A small steel lever, 1.5 mm thick with a 5 mm reamed hole, must swing freely through 5° on top of a plastic boss, thousands of times a year. This part is its bearing and keeps it from lifting.

The boss is 9 mm in diameter, and its top is the datum. An M3 brass insert, 4 mm long, sits flush in it. The fixing screw is an M3 x 10 pan head, 2.4 mm high, and is tightened fully; that must not clamp the lever. Everything, screw head included, has to stay within 9 mm above the boss, because an optical bar passes over it.

A spring loads the lever sideways with about 10 N. It must run without oil. Quantity: 1,000 a year.

The screw has to be tight while the lever stays loose, so the bush stands on the insert and takes the clamping force itself. Its journal is 1.65 mm long, 0.15 mm more than the lever's thickness.

The journal's diameter is 4.94 mm in the 5 mm hole. The sideways load gives about 10/(5 x 1.5) = 1.3 MPa, which nickel-plated brass can take dry. C360 also turns cleanly.

Above the journal an 11 mm flange, 1 mm thick, keeps the lever down. A 7 mm head on top gives the collet its grip while the journal is turned. The full height is 5.15 mm: 4.85 mm of screw is left, enough to fill the insert, and with the screw's head the stack ends at 7.55 mm, 1.45 mm below the limit. The bore is 3.1 mm.

CAD program (build123d, mm):

```python
"""Pivot bush."""

from build123d import *

LEVER_T = 1.5
JOURNAL_D = 5
PIVOT_BORE = 3.1


def outline(plane, points):
    turn = sum(a[0] * b[1] - a[1] * b[0] for a, b in zip(points, [*points[1:], points[0]]))
    with BuildSketch(plane) as sketch:
        Polygon(*(points if turn > 0 else points[::-1]), align=None)
    return sketch.sketch


def spun(profile, mode=Mode.ADD):
    """Revolves (radius, z) corners about z."""
    revolve(outline(Plane.XZ, profile), Axis.Z, mode=mode)


def pivot_bush_profile():
    r, high = JOURNAL_D / 2 - 0.03, LEVER_T + 0.15
    return [(r, 0), (r, high), (5.5, high), (5.5, high + 1), (3.5, high + 1), (3.5, high + 3.2), (3.2, high + 3.5)]


profile = pivot_bush_profile()
with BuildPart() as bush:
    spun([(PIVOT_BORE / 2, 0), *profile, (PIVOT_BORE / 2, profile[-1][1])])

result = bush.part
```
